Give the robot a face: a glossy dark panel in the front of its head, 1,000 a year. It is handled, wiped and now and then falls on the floor.

Measure from the nodding axis at the head's middle: x forward, y left, z up. The front shell starts at x 4 and runs from z 14 to 150. It bulges forward by 80 to 86, is 144 to 148 wide, and is domed over 62 at top and bottom. The panel has to continue this skin. The shell is 3.3 thick and can be recessed by half of that.

Two camera lenses, 14.2 across, look forward at y ±32, z 68, and end at x 84. Nothing may cloud or bend their view. A grooved arc crosses the forehead down to z 124.

The panel is PC, which survives a fall better than acrylic, moulded in a polished tool so that the gloss needs no paint. But bare PC scratches when it is wiped, and dark gloss shows every mark. So once the panel is moulded, its front is sprayed with a clear hard coat made for PC, about 0.01 thick, and cured under ultraviolet light. The back stays bare for the adhesive. The panel is 1.5 thick and has the head's own curve outside, so it lies flush in a 1.6 recess with 0.1 left for the adhesive.

Seen from the front it is about 125 wide and 78 high, from z 32 to 110. That takes in both lenses and stays well under the forehead's arc.

The lenses look through open holes, about 14.7 across at the skin. Curved tinted plastic in front of them would bend and darken the picture.

The rim doesn't run straight back. It leans toward a point inside the head, so it meets the curved skin within 30° of square all round; cut straight, the sides would end in a thin, sharp edge. The gate is at the top of the rim.

The model, in CadQuery:

```python
"""Visor."""

import math
import cadquery as cq

DRAFT = 1.5
HEAD_X = 4
FACE_T = 1.5  # as moulded; the clear hard coat on the front adds about 0.01
HEAD_FRONT = ((14, 72, 82, 3), (84, 74, 86, 2.9), (150, 73, 80, 2.4))
HEAD_END = 62
FACE = ((-44, 32, 16), (44, 32, 16), (63, 62, 60), (62, 100, 14), (0, 116, 170), (-62, 100, 14), (-63, 62, 60))
FACE_APEX = (-10, 0, 108.5)
EYE_Y = 32
EYE_Z = 68
EYE_D = 15
X, Z = (1, 0, 0), (0, 0, 1)


def outline(corners):
    """A wire through corners (u, v, radius), each rounded by its radius."""
    points, edges, ends = [cq.Vector(u, v, 0) for u, v, _ in corners], [], []
    for k, (_, _, r) in enumerate(corners):
        p = points[k]
        a, b = (points[k - 1] - p).normalized(), (points[(k + 1) % len(points)] - p).normalized()
        angle = math.acos(max(-1, min(1, a.dot(b)))) / 2
        ends.append((p + a * (r / math.tan(angle)), p + b * (r / math.tan(angle))))
        middle = p + (a + b).normalized() * (r / math.sin(angle) - r)
        edges.append(cq.Edge.makeThreePointArc(ends[-1][0], middle, ends[-1][1]))
    edges += [cq.Edge.makeLine(a[1], b[0]) for a, b in zip(ends, ends[1:] + ends[:1])]
    return cq.Face.makeFromWires(cq.Wire.assembleEdges(edges)).outerWire()


def section(x, y0, y1, high, n, low, slope, spans=12):
    """An arch across X at x: from y0 to y1 on the parting at low, up to high. n: 2 an ellipse, 3 full, 6 nearly square. Its sides lean in by slope, the draft."""
    y, wide, lean = (y0 + y1) / 2, (y1 - y0) / 2, min(slope * (high - low), 0.3 * (y1 - y0))
    fine = []
    for k in range(401):
        c = math.cos(k * math.pi / 400)
        rise = math.sin(k * math.pi / 400) ** (2 / n) if 0 < k < 400 else 0
        fine.append(cq.Vector(x, y + (wide - lean * rise) * math.copysign(abs(c) ** (2 / n), c), low + (high - low) * rise))
    run = [0]
    for a, b in zip(fine, fine[1:]):
        run.append(run[-1] + (b - a).Length)
    points = [fine[0]]
    for k in range(1, spans):
        s = run[-1] * k / spans
        i = sum(r <= s for r in run) - 1
        points.append(fine[i] + (fine[i + 1] - fine[i]) * ((s - run[i]) / (run[i + 1] - run[i])))
    points.append(fine[-1])
    ways = [cq.Vector(0, -lean, way * (high - low)).normalized() * (run[-1] / spans) for way in (1, -1)]
    arch = cq.Edge.makeSpline(points, tangents=ways, parameters=list(range(spans + 1)), scale=False)
    return cq.Wire.assembleEdges([arch, cq.Edge.makeLine(fine[-1], fine[0])])


def rounded(row, depth):
    """Rows that close an end over depth with a dome."""
    x, y0, y1, high, n = row
    y, out = (y0 + y1) / 2, []
    for f in (0.06, 0.12, 0.2, 0.3, 0.4, 0.5, 0.6, 0.7, 0.8, 0.87, 0.93, 0.97, 0.99, 1):
        out.append((x + depth * (0.97 * (1 - math.sqrt(1 - f * f)) + 0.03 * f), y + (y0 - y) * f, y + (y1 - y) * f, high * f, n))
    return out


def even(rows, count):
    """Rows at even steps, on curves that pass through the given ones and never overshoot them."""
    steps = [math.hypot(b[0] - a[0], max(abs(v - u) for u, v in zip(a[1:4], b[1:4]))) for a, b in zip(rows, rows[1:])]
    rates = [[(v - u) / h for u, v in zip(a, b)] for a, b, h in zip(rows, rows[1:], steps)]
    slopes = [rates[0], *([2 * p * q / (p + q) if p * q > 0 else 0 for p, q in zip(a, b)] for a, b in zip(rates, rates[1:])), rates[-1]]
    out = []
    for i in range(count):
        s, k = i * sum(steps) / (count - 1), 0
        while k < len(steps) - 1 and s > steps[k]:
            s, k = s - steps[k], k + 1
        t, h = s / steps[k], steps[k]
        out.append([
            (1 + 2 * t) * (1 - t) ** 2 * a + t * (1 - t) ** 2 * h * p + t * t * (3 - 2 * t) * b + t * t * (t - 1) * h * q
            for a, b, p, q in zip(rows[k], rows[k + 1], slopes[k], slopes[k + 1])
        ])
    return out


def head_half(wall=0.0, count=22):
    """The front half of the head, lofted upward through rows (x, half width, height, n) and closed by a dome at each end.
    With wall: the room inside, which runs 1 past the parting."""
    rows = [(x, -w, w, high, n) for x, w, high, n in HEAD_FRONT]
    if wall:
        inner = []
        for k, r in enumerate(rows):
            a, b = rows[max(k - 1, 0)], rows[min(k + 1, len(rows) - 1)]
            y0, y1, high = (
                r[i] + wall * math.hypot(1, (b[i] - a[i]) / (b[0] - a[0])) * (1 if i == 1 else -1) for i in (1, 2, 3)
            )
            inner.append((r[0], y0, y1, high, r[4]))
        rows = inner
    first, last = rows[0], rows[-1]
    bottom = rounded((first[0] + wall, *first[1:]), HEAD_END - wall)
    top = rounded((last[0] - wall, *last[1:]), wall - HEAD_END)
    rows = even(bottom + rows[1:-1] + top[::-1], count)
    wires = []
    for k, (x, y0, y1, high, n) in enumerate(rows):
        a, b = rows[max(k - 1, 0)], rows[min(k + 1, count - 1)]
        steep = min(math.hypot(1, max(abs(b[1] - a[1]), abs(b[2] - a[2])) / (b[0] - a[0])), 4)
        wires.append(section(x, y0, y1, high, n, -1 if wall else 0, math.tan(math.radians(DRAFT)) * steep))
    upward = cq.Plane(origin=(HEAD_X, 0, 0), xDir=Z, normal=X)
    return cq.Solid.makeLoft(wires).moved(cq.Location(upward))


def face_cone(skin, grow):
    """A cone from inside the head through the visor's outline on the skin: it meets the skin within 30° of square, and leaves no feather edge."""
    rim, apex, count = outline(FACE).offset2D(grow)[0], cq.Vector(*FACE_APEX), 96
    rays = []
    for q in rim.positions([k / count for k in range(count)]):
        line = cq.Edge.makeLine(cq.Vector(20, q.x, q.y), cq.Vector(120, q.x, q.y))
        x = max(v.X for v in line.intersect(skin).Vertices())
        rays.append(cq.Vector(x, q.x, q.y) - apex)
    wires = []
    for x in (20, 100):
        points = [apex + ray * ((x - apex.x) / ray.x) for ray in rays]
        edge = cq.Edge.makeSpline(points, periodic=True, parameters=list(range(count + 1)))
        wires.append(cq.Wire.assembleEdges([edge]))
    return cq.Solid.makeLoft(wires, True)


def visor_eye(y):
    r = (EYE_D + 0.6) / 2
    return cq.Solid.makeCone(r, r - 40 * math.tan(math.radians(1)), 40, cq.Vector(60, y, EYE_Z), cq.Vector(*X))


skin = head_half()

result = (
    cq.Workplane(obj=skin)
    .cut(cq.Workplane(obj=head_half(FACE_T)))
    .intersect(cq.Workplane(obj=face_cone(skin, -0.05)))
    .cut(cq.Workplane(obj=visor_eye(-EYE_Y)))
    .cut(cq.Workplane(obj=visor_eye(EYE_Y)))
)
```
